The operator of a balanced lifting arm steers it with one hand on this piece, all day, up, down and sideways.

- It stands on a level 4 mm aluminium plate and is held from below by one M6 x 16 button-head screw through a 6.6 mm hole.
- A control tower begins 38 mm in front of the screw's axis. Fingers must fit between them.
- Normal force at the hand is up to 70 N. When the arm runs against a stop it may see 200 N sideways at the top, or the same pull upward.
- It should fill the palm from above and let the fingers hook under it to lift.
- Bare or gloved hands, some oil mist, indoors.
- Forty a year.

A round grip suits a hand that comes from any side. I turn it from acetal rod, which is warm to the touch, doesn't mind oil and needs no coating. Forty a year don't pay for a mould.

The head is 40 mm across and the whole knob 48 mm high, with a 12 mm radius over the top for the palm. Below it the body narrows to a 26 mm neck, so the fingers can hook under the head and pull up. The head leaves 18 mm to the foot of the tower.

The 26 mm foot also takes the tilting load. With 200 N at the top the moment is 9.6 N·m, and over the foot's 13 mm radius the screw sees about 740 N. It has 12 mm of its length in the plastic thread, which is cut 16 mm deep so that the screw can't bottom.

The model, in OpenSCAD:

```openscad
// Palm knob.

$fn = 96;

PITCH = 1;        // M6
TAP_DRILL = 5;    // M6
KNOB_D = 40;
KNOB_H = 48;
eps = 0.01;

r = KNOB_D / 2;

function unit(v) = v / norm(v);

// The arc of the given radius that rounds corner b between a and c.
function rounded(a, b, c, radius) =
    let (
        u = unit(a - b),
        v = unit(c - b),
        h = acos(u * v) / 2,
        centre = b + unit(u + v) * radius / sin(h),
        from = b + u * radius / tan(h) - centre,
        start = atan2(from[1], from[0]),
        sweep = (180 - 2 * h) * sign(cross(b - a, c - b)),
        steps = ceil($fn * abs(sweep) / 360)
    )
    [for (i = [0 : steps])
        centre + radius * [cos(start + sweep * i / steps), sin(start + sweep * i / steps)]];

// A tapped hole from z = 0 upwards, with its tap drill's point.
module tapped(d, depth) {
    drilled = depth + 2 * PITCH;
    rotate_extrude()
        polygon([
            [0, -eps],
            [d / 2, -eps],
            [d / 2, depth],
            [TAP_DRILL / 2, depth],
            [TAP_DRILL / 2, drilled],
            [0, drilled + TAP_DRILL / 2 / tan(59)]
        ]);
}

module knob() {
    foot = [13, 0];
    neck = [13, 18];
    shoulder = [r, 30];
    rim = [r, KNOB_H];
    top = [0, KNOB_H];

    rotate_extrude()
        polygon(concat(
            [[0, 0], foot],
            rounded(foot, neck, shoulder, 10),
            rounded(neck, shoulder, rim, 10),
            rounded(shoulder, rim, top, 12),
            [top]
        ));
}

difference() {
    knob();
    tapped(6, 16);
}
```
